- The spindle turns an encoder's glass code disc, driven by the motor through a coupling, at up to 4,000 rpm and 100 °C.
- Measure from its front end, in mm.
- Coupling: a sprung tongue, 16 long and 5.1 wide, which grips when squeezed by 0.1 and enters 3.4 deep.
- Two ball bearings, 10 × 19 × 5, at 8.4 to 13.4 and 14.4 to 19.4, with a spacer between their inner rings. These rings are 12.9 outside.
- Both bearings are pressed on from the rear; the set then goes into a 19.03 bore, rear end first.
- A hub of stainless steel 420 with an 8 H7 bore is bonded on behind. It must seat on the second bearing's face and ends at 25.4.
- Yearly need: 50,000.

The disc must run true, so both journals and the hub's seat are turned in one chucking. The drive slot is then milled in the parted end.

The head is 18 mm across: wide enough for the 16 mm tongue, and 0.5 mm clear all round in the 19.03 mm bore. Its slot is 5 mm wide and 4.4 mm deep, with a chamfered mouth.

Behind the head a neck of 12.4 mm forms the shoulder for the first bearing. It touches only the inner ring, and its 1.5 mm length keeps the head away from the outer one. The 10 mm journal stops 0.3 mm short of the second bearing's rear face, so the hub seats on the ring and not on the spindle's step. The end is 7.97 mm across, which leaves 0.03 mm for adhesive.

I take stainless 420, the hub's own steel. Both then grow alike, and the spindle doesn't force the hub open when warm.

The model, in CadQuery:

```python
"""Encoder spindle. z runs toward the rear; the front end, from which the brief measures, lies at z = 123.6 (SPINDLE_Z)."""

import cadquery as cq

STUB_D = 18
STUB_END_Z = 116
OLDHAM_T = 6.4
OLDHAM_FLOAT = 0.6
DRIVE_SLOT_W, DRIVE_SLOT_DEPTH, DRIVE_SLOT_CHAMFER = 5, 4.4, 0.3
OLDHAM_Z = STUB_END_Z + OLDHAM_FLOAT
SMALL_BEARING = (10, 19, 5, 12.9)  # 6800
SMALL_SPRING = (18.6, 15.3, 0.25, 1)
SMALL_BEARING_Z = 132
SMALL_SPRING_Z = SMALL_BEARING_Z + SMALL_BEARING[2]
SECOND_BEARING_Z = SMALL_SPRING_Z + SMALL_SPRING[3]
HUB_Z = SECOND_BEARING_Z + SMALL_BEARING[2]
SPINDLE_Z = OLDHAM_Z + OLDHAM_T + OLDHAM_FLOAT
SPINDLE_HEAD_D, SPINDLE_HEAD_Z, NECK_D, SPINDLE_END_D, HUB_END_Z = 18, 130.5, 12.4, 7.97, 149
JOURNAL_END_Z = HUB_Z - 0.3  # short of the inner ring's face, on which the hub seats


def drive_slot():
    """The slot for a tongue of the Oldham disc, along x and below z = 0, with its mouth chamfered."""
    side, chamfer_side = DRIVE_SLOT_W / 2, DRIVE_SLOT_W / 2 + DRIVE_SLOT_CHAMFER
    flank = [(side, -DRIVE_SLOT_DEPTH), (side, -DRIVE_SLOT_CHAMFER), (chamfer_side, 0)]
    return (
        cq.Workplane("YZ")
        .polyline([*flank, *[(-y, z) for y, z in flank[::-1]]])
        .close()
        .extrude(STUB_D, both=True)
    )


SPINDLE_SIDE = [(SPINDLE_END_D / 2 - 0.3, HUB_END_Z), (SPINDLE_END_D / 2, HUB_END_Z - 0.6), (SPINDLE_END_D / 2, JOURNAL_END_Z), (SMALL_BEARING[0] / 2 - 0.3, JOURNAL_END_Z),
                (SMALL_BEARING[0] / 2, JOURNAL_END_Z - 0.6), (SMALL_BEARING[0] / 2, SMALL_BEARING_Z), (NECK_D / 2, SMALL_BEARING_Z), (NECK_D / 2, SPINDLE_HEAD_Z),
                (SPINDLE_HEAD_D / 2 - 0.3, SPINDLE_HEAD_Z), (SPINDLE_HEAD_D / 2, SPINDLE_HEAD_Z - 0.3), (SPINDLE_HEAD_D / 2, SPINDLE_Z)]

spindle = (
    cq.Workplane("XZ")
    .polyline([(0, HUB_END_Z), *SPINDLE_SIDE, (0, SPINDLE_Z)])
    .close()
    .revolve(360, (0, 0, 0), (0, 1, 0))
    .cut(
        drive_slot()
        .rotate((0, 0, 0), (0, 0, 1), 90)
        .rotate((0, 0, 0), (1, 0, 0), 180)
        .translate((0, 0, SPINDLE_Z))
    )
)

result = spindle
```
